Two mirrored cams jam a 3 to 6 mm rope between them in a deck cleat; this is the left one. Datum: its pivot axis, at deck level. The rope's centre line is at x 13.5, loaded toward +y.

- Post: 10.6 mm across at z 9.9, tapering 0.7° a side upward. Plinth: 15.5 mm, up to z 10.2. Base top: z 7.7.
- Two rows of fifteen 2.5 mm balls round the post: one stands on the plinth at z 9.9, the other lies under a 14.8 mm cap at z 18.2.
- Opening: 50° clockwise. A base slot limits it: 2.9 mm wide at z 5.6, radius 9.5, end centres at -59.8° and -119.2°.
- A spring hook for a 2.2 mm pin pushes at radius 9.5, -58° when shut, between z 1.8 and 5.6. A groove below gives room down to z 1.1.
- Wedge force 1,424 N; an upward jerk frees the rope.
- Sea water, no grease; 50,000 a year.

The gap must suit every rope and tighten under load, so the toothed edge falls from about 16 mm radius at the nose to 11 mm at the back. Over 50° it moves from about 0.35 to 3.3 mm off the centre line. Seven upright teeth at 2.7 mm pitch turn their steep faces against the load. All tips but the blunt last one have a 0.5 mm radius to spare the rope.

I mould the cam in PA6-GF30. A 3 mm ledge in the bore lies between the ball rows and carries thrust both ways. It clears the post by 0.2 mm, against 0.15 mm of play in the balls, so under load the cam bears on post and plinth instead of crushing the balls.

A lug 2.4 mm wide under the foot meets the slot's ends. It carries the 2.2 mm spring pin, whose tip reaches z 1.4, below the spring's space. The shoulder slopes to guide the rope in, and a 2.8 mm core hole thins the heavy nose.

The model, in CadQuery:

```python
"""Left cam."""

from math import acos, atan2, cos, degrees, hypot, radians, sin, tan
import cadquery as cq

centres = 27
draft, race_draft = 1, 0.7
base_top = 7.7
ceiling = 5.6
ball_d = 2.5
race_play = 0.15
end_play = 0.3
race_corner = 1.3
post_d = 10.6
plinth_h = 2.2
ledge_t = 3
land_play = 0.2
race_floor = base_top + plinth_h
ledge_z = race_floor + ball_d
rows_z = [z + ball_d / 2 for z in (race_floor, ledge_z + ledge_t)]
post_top = ledge_z + ledge_t + ball_d + end_play
lead = 0.3
cam_foot, cam_h, top_tilt = 8.1, 12.9, (-4.5, -5.5, 0)  # the top rises toward the nose
foot_r, foot_y, rim_r, rim_y, rim_edge = 10.1, -0.6, 9.5, -0.2, 1.1
grip_curve = [(13.4, -9.8), (13.35, -3), (12.6, 1.6), (10, 5), (5.5, 8)]  # its radius falls from the nose backward
shoulder_w = [2.8, 2.5, 2.8, 2, 0.8]  # at each point of the curve
shoulder_h, shoulder_bulge, grip_lean = 3.4, 0.2, 0.35
tooth_pitch, tooth_rake, first_tooth, tooth_depths = 2.7, 0.7, 0.6, [1.8, 1.8, 1.9, 1.8, 1.4, 0.9]
tip_r, root_r, tooth_draft = 0.5, 0.15, 1.2
mouth_d, mouth_edge = 15.9, 0.25
core_d, core_at, core_depth = 2.8, (8.8, -7), 11.5  # cores out the nose
pin_d = 2.2
drive_r = 9.5
shut_angle = -58
pin_tip = 1.4
lug_w = 2.4
lug_arc = 13


def polar(radius, angle):
    return cq.Vector(radius * cos(radians(angle)), radius * sin(radians(angle)))


drive_pin = polar(drive_r, shut_angle)


def lean(height, angle=draft):
    return height * tan(radians(angle))


def post_r(z):
    return post_d / 2 - lean(z - race_floor, race_draft)


def race_r(z):
    """Radius of the cam's bore where a row of balls runs at height z."""
    return post_r(z) + ball_d + race_play


def corners(wire, points):
    return [min(wire.Vertices(), key=lambda v: (v.Center() - cq.Vector(point)).Length) for point in points]


def drafted(outline, height, angle):
    """Solid from an outline to the given height (down if negative), narrowing by the draft angle."""
    end = outline.offset2D(-lean(abs(height), angle), "intersection")[0]
    return cq.Solid.makeLoft([outline, end.moved(cq.Location((0, 0, height)))], True)


def cam_plan(rise=0, setback=0):
    """Smooth outline of the cam. rise: 0 at the foot, 1 at the top; setback: the share of the shoulder's width that is taken off."""
    r, centre = foot_r + (rim_r - foot_r) * rise, cq.Vector(0, foot_y + (rim_y - foot_y) * rise)
    points = [cq.Vector(*p) - cq.Vector(*p).normalized() * (grip_lean * rise + w * setback)
              for p, w in zip(grip_curve, shoulder_w)]
    nose = points[0] - centre
    flank = degrees(atan2(nose.y, nose.x) - acos(r / nose.Length))
    start = centre + cq.Vector(0, r)
    return (
        cq.Workplane("XY")
        .moveTo(start.x, start.y)
        .threePointArc(centre + polar(r, 225 + flank / 2), centre + polar(r, flank))
        .lineTo(points[0].x, points[0].y)
        .spline(points[1:] + [start], tangents=[(0, 1), (-1, 0)], includeCurrent=True)
        .close()
        .val()
    )


def tooth_gaps():
    """What is taken from the foot's outline to leave saw teeth, whose steep flanks hold the rope against its load."""
    curve = [edge for edge in cam_plan().Edges() if edge.geomType() == "BSPLINE"][0]

    def spot(pitches, depth):
        u = (first_tooth + pitches * tooth_pitch) / curve.Length()
        along = curve.tangentAt(u)
        return curve.positionAt(u) + cq.Vector(-along.y, along.x) * depth

    tips = [spot(k, 0) for k in range(len(tooth_depths))]
    roots = [spot(k + tooth_rake, depth) for k, depth in enumerate(tooth_depths)]
    zigzag = [point for pair in zip(tips, roots) for point in pair]
    gaps = cq.Wire.makePolygon(
        [tips[0] - cq.Vector(1, 1), cq.Vector(centres, -centres), cq.Vector(centres, centres),
         spot(len(tips), -tip_r), *zigzag[::-1]],
        close=True,
    )
    gaps = gaps.fillet2D(tip_r, corners(gaps, tips))
    return gaps.fillet2D(root_r, corners(gaps, roots))


foot, ledge_top, clear = cq.Location((0, 0, cam_foot)), ledge_z + ledge_t, cam_h + shoulder_h

# wall, shoulder and teeth
tilt = cq.Location((0, 0, 0), (1, 0, 0), top_tilt[0]) * cq.Location((0, 0, 0), (0, 1, 0), top_tilt[1])
shoulder = [cam_plan(1 - drop / cam_h, setback).moved(cq.Location((0, 0, cam_foot + cam_h - drop)) * tilt)
            for drop, setback in ((shoulder_h, 0), (shoulder_h / 2, 0.5 - shoulder_bulge), (0, 1))]
cam = cq.Workplane(obj=cq.Solid.makeLoft([cam_plan().moved(foot), shoulder[0]]))
cam = cam.union(cq.Workplane(obj=cq.Solid.makeLoft(shoulder)))
cam = cam.faces("%PLANE").faces(">Z").edges().fillet(rim_edge)
cam = cam.cut(cq.Workplane(obj=drafted(tooth_gaps(), clear, -tooth_draft).moved(foot)))

# bore: a lead-in, two races with the ledge between them, and the mouth for the cap
lower, upper = (race_r(ledge_z), ledge_z), (race_r(rows_z[1]) - lean(ball_d / 2), ledge_top)
bore = cq.Wire.makePolygon(
    [cq.Vector(*p) for p in (
        (0, cam_foot), (race_r(cam_foot) + lead, cam_foot), (race_r(cam_foot + 2 * lead), cam_foot + 2 * lead), lower,
        (post_r(ledge_z) + land_play, ledge_z), (post_r(ledge_top) + land_play, ledge_top),
        upper, (race_r(rows_z[1]) + lean(ball_d / 4), rows_z[1] + ball_d / 4), (mouth_d / 2, post_top),
        (mouth_d / 2 + lean(cam_foot + clear - post_top), cam_foot + clear), (0, cam_foot + clear))],
    close=True,
)
bore = bore.fillet2D(race_corner, corners(bore, [lower, upper]))
cam = cam.cut(cq.Workplane("XZ").placeSketch(cq.Sketch().face(bore)).revolve(360, (0, 0, 0), (0, 1, 0)))


def on_mouth(edge):
    """Whether the edge is the long one around the top of the mouth."""
    p = edge.positionAt(0.5)
    return (p.z > post_top + mouth_edge and edge.Length() > cam_h / 2
            and abs(hypot(p.x, p.y) - mouth_d / 2 - lean(p.z - post_top)) < 0.01)


cam = cam.edges().filter(on_mouth).fillet(mouth_edge)

# core hole in the nose; the stop lug, which runs in the base's slot and carries the drive pin
cam = cam.cut(
    cq.Workplane("XY", origin=(0, 0, cam_foot)).moveTo(*core_at).circle(core_d / 2).extrude(core_depth, taper=draft)
)
lug_in, lug_out, lug_end = drive_r - lug_w / 2, drive_r + lug_w / 2, shut_angle - lug_arc
lug_start = polar(lug_out, lug_end)
lug = (
    cq.Workplane("XY")
    .moveTo(lug_start.x, lug_start.y)
    .threePointArc(polar(lug_out, shut_angle - lug_arc / 2), polar(lug_out, shut_angle))
    .tangentArcPoint(polar(lug_in, shut_angle), relative=False)
    .threePointArc(polar(lug_in, shut_angle - lug_arc / 2), polar(lug_in, lug_end))
    .tangentArcPoint(lug_start, relative=False)
    .close()
    .val()
)
cam = cam.union(cq.Workplane(obj=drafted(lug, ceiling - cam_foot, draft).moved(foot)))
cam = cam.union(
    cq.Workplane("XY", origin=(0, 0, ceiling))
    .moveTo(drive_pin.x, drive_pin.y)
    .circle(pin_d / 2)
    .extrude(pin_tip - ceiling, taper=race_draft)
)

result = cam
```
